To find its home position, the lift of a washing head needs something that interrupts the light of a slotted optical switch, 1,000 a year. The lift's block has two M3 threads in its side face, 16 mm apart on a level line; from the point midway between them the block ends 12 mm to the rear, and the switch's slot opens at 20.2 mm and ends at 28 mm. The slot is 3.2 mm wide, centred 0.75 mm outside the block's face, and its light lies 4 mm above the threads when the block is at home; from there the block rises up to 2 mm, with the light still cut, and sinks up to 25 mm, with it free.

The slot's middle lies 0.75 mm off the block's face, so a flat plate 1.5 mm thick, screwed straight on to that face, runs in the centre of the slot with 0.85 mm on either side. It needs no fold. It is laser-cut from stainless sheet, which is opaque and needs no coating, and tumbled to take off the burrs.

The plate is 38.5 mm long and 10 mm high. Its tip reaches 26.5 mm behind the middle of the screws, which puts 6.3 mm of it in the slot and leaves 1.5 mm to the slot's end.

The upper edge is 5 mm above the screws, 1 mm above the light at home. The light is therefore cut from 1 mm below home up to the top of the travel, and free lower down, so the signal also tells which way home lies. Two 3.4 mm holes take the M3 screws.

The part in FreeCAD (millimetres):

```python
"""Lift flag."""

import FreeCAD as App
import Part
from FreeCAD import Vector

THIN = 1.5
LIFT_Y = 213
WEB_Y = 244
FLAG_SCREWS = (-8, 8)
CLEAR = {3: 3.4, 4: 4.5}

tip = WEB_Y - LIFT_Y - 4.5
part = Part.makeBox(THIN, tip + 12, 10, Vector(-THIN, -12, -5))
corners = [e for e in part.Edges
           if abs(e.CenterOfMass.y + 12) < 1e-6 and abs(e.Length - THIN) < 1e-6]
part = part.makeFillet(2, corners)

holes = [Part.makeCylinder(CLEAR[3] / 2, THIN + 2, Vector(-THIN - 1, y, 0), Vector(1, 0, 0))
         for y in FLAG_SCREWS]
part = part.cut(holes)

result = part
Part.show(result)
```
